Back panel of a robot's electronics box, 250 wide and 85 high, which also carries the supply's controls. One is needed a year, for indoor use.

Datum: middle of the lower edge, x to the robot's left, y up; mm.

- The 3 mm side walls each have a tab 30 high, centred at y 42.5, and are cemented on.
- All controls sit at y 58.
- Toggle switch: x −62, M12 bush with a keyway 1.8 wide and 0.85 deep, facing down.
- Two fuse holders: x −110 and −90, M12, one flat 0.8 deep, facing down.
- Charging sockets: x 62, M12 with flats 11 apart; x 90, M8 with flats 7.3 apart. Flats lie above and below.
- None may turn when its nut, cap or plug is worked.
- Two hinges are cemented outside at x ±73, along the top.
- A lid resting on all four walls may carry 100 N.

Five controls that mustn't turn call for five shaped holes, and a laser cuts those as easily as round ones. So the wall is flat 3 mm acrylic, which also takes solvent cement from the side walls and hinges. The laser leaves stress in the cut edges, and they would craze under the cement, so the cut sheet is annealed first.

Round parts of the holes are 0.3 mm larger than their bushes. A 1.5 mm wide key stands into the switch's hole and enters its keyway. The fuse holders' holes have one flat at the bottom, and the sockets' holes have two, at 11.3 and 7.6 mm. The sheet itself then resists the twist, with no extra washers.

Each side edge has a notch 3 mm deep and 30.3 mm high for the side wall's tab. It sets the box square while the cement dries. The lid's load runs straight down the wall: even all 100 N over 250 × 3 mm is 0.13 MPa.

CAD program (CadQuery, mm):

```python
"""Rear wall. Carries the main switch on a key, and the fuse holders and charging sockets on flats."""

import cadquery as cq

ACRYLIC = 3
PLAY = 0.3
FRAME_TOP = 105
DECK_TOP = FRAME_TOP + ACRYLIC
DECK_W = 250
BOX_W = DECK_W
BOX_H = 85
FINGER = 30  # height of the side walls' tabs
PANEL_Z, SWITCH_X, FUSE_X, PANEL_BUSH = 166, -62, (-110, -90), 12
KEYWAY_W = 1.8
KEYWAY_DEEP = 0.85
FUSE_FLAT = 0.8
MOTOR_JACK = dict(neck=12, flats=11, length=14, flange=13.8, high=2, mouth=6.3, deep=10, pin=2, tag=(2.2, 0.4, 4.5), tag_y=4)  # for a 5.5 x 2.1 barrel plug
LOGIC_JACK = dict(neck=8, flats=7.3, length=12, flange=10.2, high=1.5, mouth=3.9, deep=9, pin=1.3, tag=(1.6, 0.3, 5), tag_y=2.6)  # for a 3.5 x 1.35 one, so that the chargers can't be swapped
JACKS = {62: MOTOR_JACK, 90: LOGIC_JACK}  # by their x
SIDES = (1, -1)  # left, right


def end_wall():
    notches = (
        cq.Workplane("XY")
        .pushPoints([(s * BOX_W / 2, BOX_H / 2) for s in SIDES])
        .rect(2 * ACRYLIC, FINGER + PLAY)
        .extrude(ACRYLIC)
    )
    return cq.Workplane("XY").box(BOX_W, BOX_H, ACRYLIC, centered=(True, False, False)).cut(notches)


wall = end_wall().cut(
    cq.Workplane("XY")
    .pushPoints([(x, PANEL_Z - DECK_TOP) for x in (SWITCH_X, *FUSE_X)])
    .circle((PANEL_BUSH + PLAY) / 2)
    .extrude(ACRYLIC)
)

for places, width, deep in (([SWITCH_X], KEYWAY_W - PLAY, KEYWAY_DEEP), (FUSE_X, PANEL_BUSH, FUSE_FLAT)):
    wall = wall.union(
        cq.Workplane("XY")
        .pushPoints([(x, PANEL_Z - DECK_TOP - (PANEL_BUSH + PLAY) / 2) for x in places])
        .rect(width, 2 * deep)
        .extrude(ACRYLIC)
    )

for x, jack in JACKS.items():
    socket = cq.Workplane("XY", origin=(x, PANEL_Z - DECK_TOP, 0))
    flats = socket.rect(2 * jack["neck"], jack["flats"] + PLAY).extrude(ACRYLIC)
    wall = wall.cut(socket.circle((jack["neck"] + PLAY) / 2).extrude(ACRYLIC).intersect(flats))

result = wall
```
